Design the rear end of a servo motor's housing. It carries the rear bearing, encoder and power connector. z is measured from the front mounting face, rearward negative; y points up.

- Frame: face z = -65, spigot 116 g7 by 3.7 mm; M6 at (-59.5, 33) and quarter turns; 3 mm dowel at (-55, -33); O-ring 119 x 1.5.
- Bearing 47 x 14 mm from z = -105, sliding, with a 2.2 mm wave washer behind (105 N) and an O-ring 47 x 1.5 round it. Radial load 345 N.
- Shaft neck: 14 mm.
- Encoder: seat z = -110.5, M3 at radius 29 mm, 0° and 190°.
- Cover: same face, bore 72 mm with an O-ring 72 x 1.5 in a recess at its mouth, M3 at (-41, -24) and quarter turns.
- Power connector: 35 mm square, M3 27 mm apart, seat y = 82, z = -84; gasket 31.6 mm square with 12 mm corner radii, which pass inside the screws, 2 mm thick. Three leads run down to a plug at z = -90, with M3 at (0, 30.5) and a 2 mm peg at (0, 35.5).
- Earth: M4 at (35, 30), z = -84.
- IP67; 20,000 yearly.

So many seats at different depths call for a casting. I choose A380, die-cast with one slide and machined only at its joints, seats and holes.

The slide forms a hollow pedestal under the power connector. Its well is 26.5 mm square with 8.5 mm corner radii, which leave metal for the M3 threads. An 18.5 mm hole then lets the leads drop straight to their plug.

The bowl's wall is 3 mm, with low tapered fins outside. A hub of 27.5 mm radius holds the bearing, tied to the wall of the encoder seat by six ribs. The seat is 47.02 mm so that the ring can slide, and a groove 1.25 mm deep squeezes the O-ring on it against creep.

The gasket recess is 1.6 mm deep, so 2 mm of rubber is squeezed by a fifth. Its rim stops the connector's flange. Lugs 10.5 mm long carry the M6 screws outside the joint's O-ring. The cover's spigot is turned to 71.8 mm.

The part in build123d (millimetres):

```python
"""Rear bracket."""

import functools
import math
from build123d import *

STOCK = 0.5  # on cast faces that are machined
DRAFT, CORE_DRAFT = 1, 2.5
CAST_R, EDGE_R = 1.5, 0.8
LEAD_IN = 0.5
PITCH = {2.5: 0.45, 3: 0.5, 4: 0.7, 5: 0.8, 6: 1}
DRILL_POINT = 140
CORD_ROOM = 2
CORD_DEPTH = 1.15
GASKET_T = 2
GASKET_GAP = 1.6
FRAME_REAR = -65
FRAME_R = 63
REAR_REGISTER = 116
SPIGOT_L, REGISTER_LEADS = 3.7, (0.4, 0.3)  # lead-ins of spigot and bore, which leave 3 engaged
JOINT_O_RING = 119  # lies in a groove in the joint face
RAIL_Y, RAIL_W, RAIL_BLEND = 32.5, 11, 6
BOLT_X = 59.5
BOLT_Y = 33
DOWEL_AT = (-55, -33)
DOWEL_HOLE, DOWEL_HOLE_DEPTH = 3.4, 3  # with room for the dowel's outward move as the frame is shrunk onto the stator
FLANGE = 130
RIB_W = 3.5
REAR_BEARING, REAR_BEARING_Z = (20, 47, 14, 28.6), -105  # 6204, sliding
BEARING_PLAY = 0.02
CREEP_RING_Z, CREEP_RING_DEPTH = REAR_BEARING_Z + 4, 1.25  # an O-ring keeps the sliding outer ring from creeping in its seat
WAVE_ID = 39.2
WAVE_H = 2.2
LIP_REAR, LUG_REAR, BRACKET_REAR = -69.5, -75.5, -97
LIP_FLAT = 46
LUG_HOLE = 7  # ISO 273 coarse for M6
BOWL_R = (60.5, 59)  # at the lip and at the back
FIN_TIP_R, FIN_W = (62.9, 62.4), (3, 1.6)
FINS, FIN_PITCH, FIRST_FIN = 11, 6, -36
BRACKET_WALL, BOWL_BORE_R = 3, (REAR_REGISTER / 2 - 0.4, 56)
PEDESTAL_Z, PEDESTAL_W, PEDESTAL_CORNER = -84, 35, 3
PEDESTAL_FOOT, PEDESTAL_TOP = 61.5, 82
WELL_W, WELL_CORNER, WELL_FLOOR, LEAD_HOLE = 26.5, 8.5, 60.5, 18.5
SEAT_R, SEAT_Z = 41.5, -110.5
EAR_X, EAR_Y, EAR_RAMP_Y, EAR_SCREW = 44.5, (13.5, 27.5), 9, (-41, -24)
SEAT_SPIGOT_L, SEAT_PILOT_D = 3, 66
EAR_CORING, EAR_CORING_R = (-32.5, -18.5), 4.5
REAR_HUB_R, REAR_HUB_END, SHAFT_HOLE = 27.5, -90, 15
REAR_FLOOR = REAR_BEARING_Z - WAVE_H
EARTH_AT = (35, 30)
EARTH_Z = -84
EARTH_BOSS = 9
EARTH_TAP = 8
M3_TAP, M3_BOSS = 8.5, 7.6
COVER_BORE = 72
COVER_PLAY = 0.2
SIGNAL_Z = -126
SIGNAL_PAD = 44
POWER_SCREWS = 27
POWER_RECESS = 32
PHASE_Y = 40
PHASE_SCREW, PHASE_PEG, PHASE_PEG_D, PHASE_PEG_L = (0, 30.5), (0, 35.5), 2, 1.5
ENCODER_SCREW_R, ENCODER_ANGLES = 29, (0, 190)  # uneven, so that it goes on one way only
REAR_SEAT_R = (REAR_BEARING[1] + BEARING_PLAY) / 2
SEAT_SPIGOT_R = (COVER_BORE - COVER_PLAY) / 2
PAST_RAILS = 77
PAST_EARS = 53


def spigot(r, end, root, out, lead=LEAD_IN):
    """Lead-in, diameter and shoulder face of a spigot."""
    way = math.copysign(lead, root - end)
    return [(r - 2 * lead, end - way), (r, end + way), (r, root), (out, root)]


def recess(start, face, r, floor, lead=LEAD_IN):
    """End face from the radius start inward, lead-in and bore."""
    way = math.copysign(1, floor - face)
    return [(start, face - 1.5 * way), (start, face), (r + lead, face), (r, face + lead * way), (r, floor)]


BRACKET_REGISTER_CUT = recess(PAST_RAILS, FRAME_REAR, REAR_REGISTER / 2, FRAME_REAR - SPIGOT_L - 0.3, REGISTER_LEADS[1]) + [
    (BOWL_BORE_R[1], FRAME_REAR - SPIGOT_L - 0.3)]
BRACKET_BEARING_CUT = recess(PHASE_Y, REAR_HUB_END, REAR_SEAT_R, REAR_FLOOR) + [(SHAFT_HOLE / 2 + 3, REAR_FLOOR)]
BRACKET_SEAT_CUT = spigot(SEAT_SPIGOT_R, SEAT_Z - SEAT_SPIGOT_L, SEAT_Z, PAST_EARS)
BRACKET_DECK_CUT = [(SEAT_PILOT_D / 2 + 2 * LEAD_IN, SEAT_Z - SEAT_SPIGOT_L - LEAD_IN), (SEAT_PILOT_D / 2, SEAT_Z - SEAT_SPIGOT_L + LEAD_IN),
                    (SEAT_PILOT_D / 2, SEAT_Z), (SHAFT_HOLE / 2, SEAT_Z), (SHAFT_HOLE / 2, REAR_FLOOR + 1), (SHAFT_HOLE / 2 - 1, REAR_FLOOR + 1)]


def polar(r, angle):
    return r * math.cos(math.radians(angle)), r * math.sin(math.radians(angle))


def four(x, y):
    """A place and its three repeats at quarter turns."""
    return [(x, y), (-y, x), (-x, -y), (y, -x)]


BOLTS = four(-BOLT_X, BOLT_Y)
EAR_SCREWS = four(*EAR_SCREW)
ENCODER_SCREWS = [polar(ENCODER_SCREW_R, a) for a in ENCODER_ANGLES]
POWER_HOLES = four(POWER_SCREWS / 2, POWER_SCREWS / 2)
POWER_FACE = Pos(0, PEDESTAL_TOP, PEDESTAL_Z) * Rot(-90, 0, 0)
SIGNAL_FACE = Pos(SIGNAL_PAD, 0, SIGNAL_Z) * Rot(0, 90, 0)
POWER_FLOOR, SIGNAL_FLOOR = (face * Pos(0, 0, -GASKET_GAP) for face in (POWER_FACE, SIGNAL_FACE))
BACKWARD = Rot(180, 0, 0)
STANDING = (Align.CENTER, Align.CENTER, Align.MIN)
HANGING = (Align.CENTER, Align.CENTER, Align.MAX)


def lean(length, angle=CORE_DRAFT):
    """What a drafted wall loses over its length."""
    return abs(length) * math.tan(math.radians(angle))


def outline(points, plane=Plane.XY):
    """A closed sketch through (u, v) or (u, v, corner radius)."""
    corners = [p[:2] for p in points]
    if sum(a[0] * b[1] - a[1] * b[0] for a, b in zip(corners, corners[1:] + corners[:1])) < 0:
        corners.reverse()
    with BuildSketch(plane) as shape:
        Polygon(*corners, align=None)
        for u, v, radius in (p for p in points if len(p) == 3):
            fillet(shape.vertices().sort_by_distance((u, v, 0))[0], radius)
    return shape.sketch


def half_section(points):
    """Half a section through the axis, to revolve."""
    return outline(points, Plane.XZ)


def chips(contour):
    """The section that a lathe tool clears along a contour."""
    return half_section(contour + [(contour[-1][0], contour[0][1])])


def drafted(shape, height, angle, edge=0):
    """A prism that narrows from a level sketch toward -z, where its edge may be rounded."""
    with BuildPart() as prism:
        extrude(shape, amount=height, taper=angle)
        if edge:
            fillet(prism.edges().group_by(Axis.Z)[-1], edge)
        mirror(about=Plane.XY.offset(shape.vertices()[0].Z), mode=Mode.REPLACE)
    return prism.part


def drill_depth(size, depth):
    """Depth of a blind tapped hole, to the drill's tip."""
    return depth + 3 * PITCH[size] + lean((size - PITCH[size]) / 2, 90 - DRILL_POINT / 2)


def tapped_hole(size, depth):
    core = (size - PITCH[size]) / 2
    with BuildPart() as hole:
        revolve(half_section([(0, 0), (size / 2, 0), (size / 2, -depth), (core, -depth), (core, -depth - 3 * PITCH[size]),
                         (0, -drill_depth(size, depth))]), Axis.Z)
    return hole.part


def ring_groove(inner, outer, start, end):
    """The section of a groove, to revolve."""
    return half_section([(inner, start), (outer, start), (outer, end), (inner, end)])


def housing_outline(z):
    """The round body with its eight rails, shared by frame and bracket."""
    with BuildSketch(Plane.XY.offset(z)) as shape:
        Circle(FRAME_R)
        with GridLocations(0, 2 * RAIL_Y, 1, 2):
            Rectangle(FLANGE, RAIL_W)
        with GridLocations(2 * RAIL_Y, 0, 2, 1):
            Rectangle(RAIL_W, FLANGE)
        roots = [v for v in shape.vertices() if math.hypot(v.X, v.Y) < FRAME_R + 0.1]
        fillet([v for v in roots if min(abs(v.X), abs(v.Y)) > RAIL_Y], RAIL_BLEND)
        roots = [v for v in shape.vertices() if math.hypot(v.X, v.Y) < FRAME_R + 0.1]
        fillet([v for v in roots if 1 < min(abs(v.X), abs(v.Y)) < RAIL_Y], CAST_R)
        fillet([v for v in shape.vertices() if max(abs(v.X), abs(v.Y)) > FLANGE / 2 - 0.1], 0.6)
    return shape.sketch


def seat_outline(z):
    """The encoder seat with its four screw ears, shared by bracket and cover."""
    ramp_x = math.sqrt(SEAT_R**2 - EAR_RAMP_Y**2)
    ear = outline([(-20, -EAR_RAMP_Y), (0.2 - ramp_x, -EAR_RAMP_Y), (-EAR_X, -EAR_Y[0], 2), (-EAR_X, -EAR_Y[1], 2.5), (-20, -EAR_Y[1])])
    with BuildSketch(Plane.XY.offset(z)) as shape:
        Circle(SEAT_R)
        with PolarLocations(0, 4):
            add(ear)
    return shape.sketch


def lead_well():
    """The hollow of the pedestal, formed by a slide."""
    floor = WELL_FLOOR - PEDESTAL_TOP - STOCK
    with BuildPart() as well:
        with BuildSketch():
            RectangleRounded(WELL_W, WELL_W, WELL_CORNER)
        extrude(amount=floor, taper=1.5)
        fillet(well.edges().group_by(Axis.Z)[0], 1)
        with Locations((0, 0, floor)):
            Cone(LEAD_HOLE / 2 - lean(10), LEAD_HOLE / 2, 10, align=HANGING)
    return POWER_FACE * Pos(0, 0, STOCK) * well.part


def bowl_room():
    """The inside of the rear bracket, as a half section."""
    back, deck = BRACKET_REAR + BRACKET_WALL, SEAT_Z + BRACKET_WALL
    return half_section([(0, FRAME_REAR + STOCK), (BOWL_BORE_R[0], FRAME_REAR + STOCK), (BOWL_BORE_R[1], back, CAST_R),
                    (SEAT_R - BRACKET_WALL, back, CAST_R), (SEAT_R - BRACKET_WALL - 0.6, deck, CAST_R), (0, deck)])


@functools.cache
def bracket_casting():
    deck, seat_end, half = SEAT_Z + BRACKET_WALL, SEAT_Z - SEAT_SPIGOT_L, PEDESTAL_W / 2
    with BuildPart() as casting:
        # tapered cooling fins, square to each side, with their tips on a cone
        with BuildPart(mode=Mode.PRIVATE) as fins:
            with BuildSketch(Plane.YZ.offset(-FLANGE / 2)):
                with Locations(*[(FIRST_FIN + k * FIN_PITCH, 0) for k in range(FINS)]):
                    Polygon((-FIN_W[0] / 2, LIP_REAR), (-FIN_W[1] / 2, BRACKET_REAR), (FIN_W[1] / 2, BRACKET_REAR), (FIN_W[0] / 2, LIP_REAR), align=None)
            extrude(amount=FLANGE / 2 - SEAT_R)
            revolve(half_section([(0, LIP_REAR), (FIN_TIP_R[0], LIP_REAR), (FIN_TIP_R[1], BRACKET_REAR, 1), (0, BRACKET_REAR)]), Axis.Z, mode=Mode.INTERSECT)
        # bowl with the cover's spigot
        revolve(half_section([(0, LIP_REAR), (BOWL_R[0], LIP_REAR), (BOWL_R[1], BRACKET_REAR, CAST_R), (SEAT_SPIGOT_R + 1, BRACKET_REAR),
                         (SEAT_SPIGOT_R + 0.4, seat_end), (SEAT_PILOT_D / 2 - 0.4, seat_end), (SEAT_PILOT_D / 2 - 0.7, SEAT_Z - STOCK, 0.8),
                         (0, SEAT_Z - STOCK)]), Axis.Z)
        with PolarLocations(0, 4):
            add(fins.part)
        # lip, screw lugs and encoder seat
        extrude(housing_outline(LIP_REAR), amount=FRAME_REAR + STOCK - LIP_REAR, taper=DRAFT)
        with BuildSketch(Plane.XY.offset(LIP_REAR)):
            with PolarLocations(FLANGE / 2, 4):
                RectangleRounded(RAIL_W, LIP_FLAT, 1, align=(Align.MAX, Align.CENTER))
        extrude(amount=FRAME_REAR + STOCK - LIP_REAR, taper=DRAFT)
        with BuildSketch(Plane.XY.offset(LIP_REAR), mode=Mode.PRIVATE) as lugs:
            with PolarLocations(0, 4):
                with Locations((-FLANGE / 2, RAIL_Y)):
                    RectangleRounded(2 * RAIL_W, RAIL_W, 0.6, align=(Align.MIN, Align.CENTER))
        add(drafted(lugs.sketch, LIP_REAR - LUG_REAR, DRAFT, EDGE_R / 2))
        add(drafted(seat_outline(BRACKET_REAR), BRACKET_REAR - SEAT_Z + STOCK, DRAFT))
        # pedestal, which overhangs the back wall
        with BuildPart():
            narrow = half - lean(PEDESTAL_W, DRAFT)
            extrude(outline([(-half + 0.1, PEDESTAL_Z + half, 2.5), (half - 0.1, PEDESTAL_Z + half, 2.5), (half, LIP_REAR),
                             (narrow, PEDESTAL_Z - half, PEDESTAL_CORNER), (-narrow, PEDESTAL_Z - half, PEDESTAL_CORNER), (-half, LIP_REAR)],
                            Plane.XZ.offset(-PEDESTAL_TOP - STOCK)), amount=PEDESTAL_TOP + STOCK - SEAT_R - 10)
            extrude(outline([(SEAT_R, BRACKET_REAR + 2), (PEDESTAL_FOOT - 3, BRACKET_REAR + 2), (PEDESTAL_FOOT - 1.5, BRACKET_REAR - 3, 4),
                             (PEDESTAL_FOOT + 2, PEDESTAL_Z - half - 1), (SEAT_R, PEDESTAL_Z - half - 1)], Plane.YZ),
                    amount=PEDESTAL_W, both=True, mode=Mode.SUBTRACT)
        revolve(bowl_room(), Axis.Z, mode=Mode.SUBTRACT)
        add(lead_well(), mode=Mode.SUBTRACT)
        with Locations(*[(x, y, deck) for x, y in four(*EAR_CORING)]):
            Cone(EAR_CORING_R - 0.7, EAR_CORING_R, BRACKET_REAR - SEAT_Z + 1, align=STANDING, mode=Mode.SUBTRACT)
        # bearing hub with its ribs, and the bosses of encoder, phase plug and earth screw
        with BuildSketch(Plane.XY.offset(deck - 1)):
            with PolarLocations((REAR_HUB_R + SEAT_R - BRACKET_WALL) / 2, 6, start_angle=(ENCODER_ANGLES[1] - 180) / 2):
                Rectangle(SEAT_R - REAR_HUB_R, RIB_W)
            with Locations(*[Rot(0, 0, a) * Pos(ENCODER_SCREW_R - 1, 0) for a in ENCODER_ANGLES]):
                SlotCenterToCenter(2, M3_BOSS)
        extrude(amount=BRACKET_REAR - deck + 1, taper=CORE_DRAFT)
        with BuildSketch(Plane.XY.offset(deck - 1)):
            SlotCenterPoint(PHASE_SCREW, PHASE_PEG, M3_BOSS)
        extrude(amount=REAR_HUB_END + STOCK - deck + 1, taper=DRAFT)
        revolve(half_section([(0, deck), (REAR_HUB_R + 0.4, deck), (REAR_HUB_R - 0.3, REAR_HUB_END + STOCK), (0, REAR_HUB_END + STOCK)]), Axis.Z)
        with Locations((*EARTH_AT, EARTH_Z)):
            Cone(EARTH_BOSS / 2, EARTH_BOSS / 2 - 0.5, EARTH_Z - BRACKET_REAR - 1, align=HANGING)
            Cone(1.25, 1.55, 6, align=HANGING, mode=Mode.SUBTRACT)
        revolve(half_section([(0, REAR_HUB_END + STOCK), (REAR_SEAT_R - 0.3, REAR_HUB_END + STOCK), (REAR_SEAT_R - 0.9, REAR_FLOOR + STOCK, 0.8),
                         (WAVE_ID / 2 - 1, REAR_FLOOR + STOCK), (WAVE_ID / 2 - 2, deck - 0.3), (SHAFT_HOLE / 2 - 0.4, deck - 0.3),
                         (SHAFT_HOLE / 2 - 0.6, SEAT_Z + 1), (SHAFT_HOLE / 2 - 0.4, SEAT_Z - STOCK), (0, SEAT_Z - STOCK)]), Axis.Z, mode=Mode.SUBTRACT)
        # cored screw holes
        with Locations(*[(x, y, LIP_REAR) for x, y in BOLTS]):
            Cone(LUG_HOLE / 2 - 0.4, LUG_HOLE / 2 - 0.15, FRAME_REAR + STOCK - LIP_REAR, align=STANDING, mode=Mode.SUBTRACT)
            Cone(LUG_HOLE / 2 - 0.15, LUG_HOLE / 2 - 0.45, LIP_REAR - LUG_REAR, align=HANGING, mode=Mode.SUBTRACT)
    return casting.part


with BuildPart() as bracket:
    add(bracket_casting())
    for contour in (BRACKET_REGISTER_CUT, BRACKET_BEARING_CUT, BRACKET_SEAT_CUT, BRACKET_DECK_CUT):
        revolve(chips(contour), Axis.Z, mode=Mode.SUBTRACT)
    revolve(ring_groove(JOINT_O_RING / 2, JOINT_O_RING / 2 + CORD_ROOM, FRAME_REAR, FRAME_REAR - CORD_DEPTH), Axis.Z, mode=Mode.SUBTRACT)
    revolve(ring_groove(REAR_SEAT_R - 1, REAR_SEAT_R + CREEP_RING_DEPTH, CREEP_RING_Z - CORD_ROOM / 2, CREEP_RING_Z + CORD_ROOM / 2), Axis.Z, mode=Mode.SUBTRACT)
    with Locations(*[(x, y, FRAME_REAR) for x, y in BOLTS]):
        Hole(LUG_HOLE / 2, FRAME_REAR - LUG_REAR)
    with Locations(POWER_FACE):  # the receptacle is drawn down on the rim of the gasket's recess; both are cut in one holding
        Box(PEDESTAL_W + 2, PEDESTAL_W + 2, 2 * STOCK, align=STANDING, mode=Mode.SUBTRACT)
    with BuildSketch(Plane(POWER_FLOOR)):
        RectangleRounded(POWER_RECESS, POWER_RECESS, (POWER_RECESS - POWER_SCREWS) / 2)
    extrude(amount=GASKET_T, mode=Mode.SUBTRACT)
    with Locations(*[Pos(x, y, SEAT_Z) * BACKWARD for x, y in EAR_SCREWS + ENCODER_SCREWS], *[POWER_FLOOR * Pos(x, y) for x, y in POWER_HOLES],
                   Pos(*PHASE_SCREW, REAR_HUB_END)):
        add(tapped_hole(3, M3_TAP), mode=Mode.SUBTRACT)
    with Locations((*PHASE_PEG, REAR_HUB_END)):
        Cylinder(PHASE_PEG_D / 2 + 0.05, PHASE_PEG_L + 1, align=HANGING, mode=Mode.SUBTRACT)
    with Locations((*EARTH_AT, EARTH_Z)):
        add(tapped_hole(4, EARTH_TAP), mode=Mode.SUBTRACT)
    with Locations((*DOWEL_AT, FRAME_REAR)):
        Cylinder(DOWEL_HOLE / 2, DOWEL_HOLE_DEPTH, align=HANGING, mode=Mode.SUBTRACT)

result = bracket.part
```
